- Outer mast of a toy helicopter: carries the lower rotor, and guides a 1.2 mm shaft turning the other way inside it.
- All heights from its lower end, mm.
- Gear pressed on from 0 to 2.6; its 1.94 bore has a flat 0.92 from the axis.
- Fixed bushes, 2.08 bore, at 3.8 and 22.7. A plastic collar, 1.93 bore, is pressed on from 25.6 to 29.6.
- A plastic rotor hub is moulded round it from 34.8 to 51.9 and must not slip.
- Each end holds a brass liner, 1.6 outside and 4 long, in which the shaft runs.
- The upper rotor's hub begins at 67.8 and must not be touched. The shaft wants support as close to it as possible.
- Torque: 9.8 mN·m with the rotor blocked. Up to 3,300 rpm.
- 500,000 a year, at low cost.

A stock size saves all turning: hard-drawn 304 capillary tube, 2.0 mm outside with a 0.2 mm wall. It fits the bushes with 0.08 mm play and takes the liners in its 1.6 mm bore. As drawn it is straight, smooth and rustproof, so apart from two flats it only needs cutting and deburring. Once the liners are pushed in flush, its ends are rolled tight on them, as a 1.6 mm liner has no press in a 1.6 mm bore.

I cut it 66 mm long. That puts the upper liner close under the upper rotor and leaves 1.8 mm of air below that hub.

Two flats are ground on the same side, 0.92 mm from the axis. One, from 0 to 2.6 mm, matches the gear. The other, from 42 to 46 mm, is filled by the moulded hub and keys it. They leave 0.12 mm of wall, where the blocked torque gives 9.8 / (2 × 2.54 × 0.12) = 16 MPa, which is little for this steel.

The model, in build123d:

```python
"""Tube, with its lower end at z = 0. The constants give heights in the helicopter, where that end is at 20."""

from build123d import *

TUBE_D, TUBE_BORE, TUBE_Z = 2.0, 1.6, (20.0, 86.0)  # 2 x 0.2 hard-drawn capillary tube
TUBE_FLAT, TUBE_FLATS = 0.92, [(TUBE_Z[0], 22.6), (62.0, 66.0)]  # from the axis; from and to, for the gear and the hub


def ground_off(flat_at, z0, z1):
    """What a flat on the +x side takes from a shaft along z."""
    return Solid.make_box(2, 4, z1 - z0, Plane((flat_at, -2, z0)))


with BuildPart() as tube:
    with BuildSketch():
        Circle(TUBE_D / 2)
        Circle(TUBE_BORE / 2, mode=Mode.SUBTRACT)
    extrude(amount=TUBE_Z[1] - TUBE_Z[0])
    add([ground_off(TUBE_FLAT, z0 - TUBE_Z[0], z1 - TUBE_Z[0]) for z0, z1 in TUBE_FLATS], mode=Mode.SUBTRACT)

result = tube.part
```
